This carries the spray nozzles on one side of a drone. Datum: the axis of the landing gear's rail, distances measured outward along the boom.

The inner end plugs by hand into a socket with a 16.2 mm bore, which has its floor at 12 mm and its mouth at 54 mm. A 5 mm pin crosses the socket level at 21 mm; it keeps the boom in and the nozzles pointing down. Two clamp rings, 20 mm wide with a 16.1 mm bore, hold nozzles at 221 and 966 mm. The outer set weighs about 70 g with its share of hose.

A sideways knock should not reach the outer nozzle first. Nothing may stand out more than 1,300 mm from the drone's middle, that is 1,111 mm from the datum. A plug closes the tube's outer end, and its head adds 3 mm. People will catch the tip: allow 20 N across it. Spray and rinsing are constant, and each gram counts. 400 a year.

Socket and rings want a straight 16 mm tube, so I saw it from 6061-T6 stock and choose only wall, length and hole.

With a 1 mm wall the section modulus is 166 mm³. A 20 N pull at the tip, 1,046 mm from the socket's mouth, makes 126 MPa there, about half the yield. Under its own 1.4 N and the outer nozzle the tip sags about 4 mm, which does not matter for spraying. A thicker wall would add weight far out for no need.

The tube is 1,088 mm long. It ends 1,100 mm from the rail, 134 mm beyond the outer nozzle, so a knock from the side meets the tube first. With the plug's head it reaches 1,103 mm, within the 1,111 mm allowed.

One level 5.2 mm hole goes through both walls, 9 mm from the inner end. With the tube home on the socket's floor it lines up with the pin. It lies deep in the socket, away from the highest bending. The two tubes are identical.

CAD program (FreeCAD, mm):

```python
"""Boom tube. Its inner end, at x = 0, lies 12 mm outward of the rail's axis."""

import FreeCAD as App
import Part
from FreeCAD import Vector

RAIL_X = 189
BOOM_D = 16
BOOM_WALL = 1
BOOM_TIP = 1292
SOCKET_FLOOR = 12
BOOM_PIN_X = 21
BOOM_PIN_HOLE = 5.2
BOOM_L = BOOM_TIP - RAIL_X - SOCKET_FLOOR - 3


def drilled_tube(d, wall, length, holes=()):
    """A tube along x from 0. Holes go right through: place, diameter, angle from upright."""
    along = Vector(1, 0, 0)
    tube = Part.makeCylinder(d / 2, length, Vector(0, 0, 0), along)
    tube = tube.cut(Part.makeCylinder(d / 2 - wall, length, Vector(0, 0, 0), along))
    for x, size, angle in holes:
        axis = App.Rotation(along, angle).multVec(Vector(0, 0, 1))
        tube = tube.cut(Part.makeCylinder(size / 2, 2 * d, Vector(x, 0, 0) - axis * d, axis))
    return tube


BOOM_TUBE = (BOOM_D, BOOM_WALL, BOOM_L, [(BOOM_PIN_X - SOCKET_FLOOR, BOOM_PIN_HOLE, 90)])

result = drilled_tube(*BOOM_TUBE)
Part.show(result)
```
